In a 63 mm cylinder that balances a robot's arm, this part takes up to 300 bar of oil on its rod side and passes the 63 kN to the rod; behind it is air. Positions count from the rod's shoulder. Behind it the rod has an M24 x 1.5 thread, 28 mm long, to be tightened to 400 N m. Ahead of it the rod is 36 mm thick, with an O-ring groove from 4 to 9.5 mm. At the short end of the stroke, the cylinder's cap stands 31 mm behind the shoulder. In a crash the front gland, bored out to 46 mm, comes to within 5 mm of it. Use a 63 x 53 x 7.5 u-cup and a 2.5 x 5.5 guide tape. Annual quantity: 400.

Oil tries to pull this part off the rod, so thread and preload matter most. At 400 N m the M24 thread clamps with roughly 400 / (0.2 × 0.024) = 83 kN, more than the 63 kN that pulls. Four 8 mm holes on a 42 mm circle in the rear face take the pin spanner.

Oil could also creep along the thread. A nose therefore reaches 14 mm over the rod and covers its O-ring. The nose is 44 mm across, so in a crash it dips into the gland's 46 mm bore, and only the rim needs room in front of it.

The body ends 28 mm behind the shoulder, 3 mm short of the cap. Its rim is 24 mm long and holds the guide tape at the rear and the u-cup ahead of it. The rim runs 0.12 mm clear of the bore, so the tape carries the side load.

It is turned from continuous-cast ductile iron bar, which is dense enough for oil and cuts easily.

The model, in CadQuery:

```python
"""Piston. z runs forward from its rear face, so the rod's shoulder is at z = 28."""

import cadquery as cq

PLAY = 0.04
BORE_D = 63
ROD_D = 36
STUD_D = 24
PISTON_L = 28
PISTON_RIM = 24
PISTON_GAP, GUIDE_Z, GUIDE_RING, PISTON_SEAL_Z = 0.12, 3, (2.5, 5.6), 12  # the guide ring's groove to ISO 10766: depth, width
PISTON_NOSE = (44, 14)


def grooved(r, z, depth, width):
    return [(r, z), (r - depth, z), (r - depth, z + width), (r, z + width)]


# Pin spanner
PIN_CIRCLE, PIN_D, PIN_DEPTH = 42, 8, 7
PISTON_TIP, PISTON_R = PISTON_L + PISTON_NOSE[1], BORE_D / 2 - PISTON_GAP
PISTON_PROFILE = ([(BORE_D / 2 - 1, 0), (PISTON_R, 1), *grooved(PISTON_R, GUIDE_Z, GUIDE_RING[0] - PISTON_GAP, GUIDE_RING[1]),
                   *grooved(PISTON_R, PISTON_SEAL_Z, 5 - PISTON_GAP, 8), (PISTON_R, PISTON_RIM - 1), (BORE_D / 2 - 1, PISTON_RIM),
                   (PISTON_NOSE[0] / 2, PISTON_RIM), (PISTON_NOSE[0] / 2, PISTON_TIP - 1), (PISTON_NOSE[0] / 2 - 1, PISTON_TIP)],
                  [(STUD_D / 2, 0), (STUD_D / 2, PISTON_L), ((ROD_D + PLAY) / 2, PISTON_L), ((ROD_D + PLAY) / 2, PISTON_TIP - 2.5), (ROD_D / 2 + 1, PISTON_TIP)])

outside, bore = PISTON_PROFILE
piston = cq.Workplane("XZ").polyline(outside + bore[::-1]).close().revolve(360, (0, 0, 0), (0, 1, 0))

drill = (
    cq.Workplane("XZ")
    .polyline([(0, -1), (PIN_D / 2, -1), (PIN_D / 2, PIN_DEPTH), (0, PIN_DEPTH + 0.6 * PIN_D / 2)])
    .close()
    .revolve(360, (0, 0, 0), (0, 1, 0))
    .val()
)
pin_holes = (
    cq.Workplane("XY")
    .polarArray(PIN_CIRCLE / 2, 0, 360, 4)
    .eachpoint(lambda loc: drill.moved(loc), useLocalCoordinates=True)
)

result = piston.cut(pin_holes)
```
